The screw cap of a pesticide tank needs a seal that closes against the neck's rim, however the drone tilts.
- Datum: the neck's axis and rim. The rim is a flat ring from 66 to 70 mm in diameter.
- The cap presses with a narrow round ridge, 68 mm in diameter. Screwed home, the ridge stops 1.7 mm above the rim.
- Above its thread the cap has a recess 74.6 mm in diameter; the thread below it narrows to 70.6 mm.
- The seal must stay in the cap when that is taken off, and come out by hand for cleaning.
- Contact with pesticides and their solvents, opened many times a day.
- 10,000 a year.

Solvents in the spray decide the material: FKM rubber. A flat ring is enough, because the cap's ridge concentrates the pressure, so it can be cut from sheet on a steel-rule die.

Sheet of 2 mm is squeezed by 0.3 mm under the ridge, or 15%. The outside is 75 mm, 0.4 mm more than the recess, so the ring springs in behind the thread and stays there without glue. It can still be bent out with a finger.

The inside is 64 mm. That reaches 1 mm past the rim's inner edge, so the ridge still finds rubber on both sides if the ring sits off centre.

The part in FreeCAD (millimetres):

```python
"""Filler seal."""

import FreeCAD as App
import Part
from FreeCAD import Vector

CREST_PLAY = 0.25
TANK_WALL = 2
NECK_D = 70
FILLER_THREAD = 74
SEAL_T = 2


def ring(inner, outer, z0, z1):
    base = Vector(0, 0, z0)
    body = Part.makeCylinder(outer / 2, z1 - z0, base)
    return body.cut(Part.makeCylinder(inner / 2, z1 - z0, base))


FILLER_ROOT = FILLER_THREAD + 2 * CREST_PLAY + 0.1
FILLER_SEAL = (NECK_D - 3 * TANK_WALL, FILLER_ROOT + 0.4)

seal = ring(*FILLER_SEAL, 0, SEAL_T)

result = seal
Part.show(result)
```
